Under a window operator's cast body, two pivot posts need their lower ends tied together. Please design the piece that does it; 50,000 a year, in a damp place. Datum (mm): x along the sill from the centre line, y outward, z up from the sill, on which the piece lies. The posts stand at (±28.5, −4.5). Each has a shoulder at z = 4.5 and a 9.3 mm end below it, which is spread to a head 12.5 across and 1.2 thick that must stay off the sill. Each post carries about 1 kN sideways, shared with the body's roof. A 4.2 mm lug at (0, 14) takes the pull back into the body. Rings of 22.4 bore and 35 outside rest at z = 1.5 round each post. A 9.5 mm pillar at (0, 1.2) reaches the sill, and a worm dips to z = 1.4 near (0, −6). A #8 screw passes at (0, 27), through a post ending at z = 1.5. Other posts, 7.2 across, stand at (±47, −16.5). The body's front wall also reaches the sill, and its inner face comes in to y = −29.

The posts' shoulders sit 4.5 mm up, while the rings and the rear post need a face at 1.5 mm. One stamping of 1.5 mm structural steel gives both levels, and zinc plating protects it.

Two pads are pressed up by 3 mm, with 45° walls that the sheet can follow. Their 16 mm tops meet the shoulders, and their 9.7 mm holes take the post ends. The spread heads lie in the hollows beneath, 1.8 mm clear of the sill.

Round ears of 17.5 mm radius carry the rings out to their full width. A slot 11 × 20 mm clears both the pillar and the bottom of the worm. The 4.5 mm hole lets the lug fill it when upset, so the sideways pull leaves the plate there. A tongue 13 mm wide runs under the rear post, with a 5 mm hole for its screw.

CAD program (OpenSCAD, mm):

```openscad
// Bottom plate.

$fn = 96;
eps = 0.01;

SIDES = [-1, 1];  // left, right
PIVOT_X = 28.5;
PIVOT_Y = -4.5;
PLATE_T = 1.5;
PLATE_W = 84;
PLATE_FRONT = -28.5;
PLATE_REAR = 22;
PLATE_CORNER = 5;
TONGUE_W = 13;
TONGUE_REAR = 32;
WINDOW_W = 11;
WINDOW_L = 20;
WINDOW_Y = -2;
PAD_D = 16;
PAD_H = 3;
PAD_HOLE = 9.7;
TAB_HOLE = 5;
LUG_D = 4.5;
LUG_AT = [0, 14];
HUB_R = 17.5;
TAB_SCREW = [0, 27];
PIVOTS = [for (side = SIDES) [side * PIVOT_X, PIVOT_Y]];

module rounded(r) {
    offset(r = r) offset(delta = -r) children();
}

module filleted(r) {
    offset(r = -r) offset(delta = r) children();
}

module outline() {
    filleted(PLATE_T) {
        rounded(PLATE_CORNER)
            translate([-PLATE_W / 2, PLATE_FRONT])
                square([PLATE_W, PLATE_REAR - PLATE_FRONT]);

        // a tongue under the rear post
        rounded(PLATE_T)
            translate([-TONGUE_W / 2, 0])
                square([TONGUE_W, TONGUE_REAR]);

        // ears under the rings
        for (at = PIVOTS)
            translate(at) circle(r = HUB_R);
    }
}

// 45 degree cones, continued by eps below their base
module pads() {
    for (at = PIVOTS)
        translate([at.x, at.y, -eps])
            cylinder(h = PAD_H + eps, r1 = PAD_D / 2 + PAD_H + eps, r2 = PAD_D / 2);
}

// clears the worm and the pillar
module window() {
    translate([0, WINDOW_Y, -eps])
        linear_extrude(PLATE_T + 2 * eps)
            hull()
                for (side = SIDES)
                    translate([0, side * (WINDOW_L - WINDOW_W) / 2])
                        circle(d = WINDOW_W);
}

module hole(at, d) {
    translate([at.x, at.y, -eps])
        cylinder(h = PLATE_T + PAD_H + 2 * eps, d = d);
}

difference() {
    union() {
        linear_extrude(PLATE_T) outline();
        translate([0, 0, PLATE_T]) pads();
    }
    pads();
    window();
    for (at = PIVOTS)
        hole(at, PAD_HOLE);
    hole(LUG_AT, LUG_D);
    hole(TAB_SCREW, TAB_HOLE);
}
```
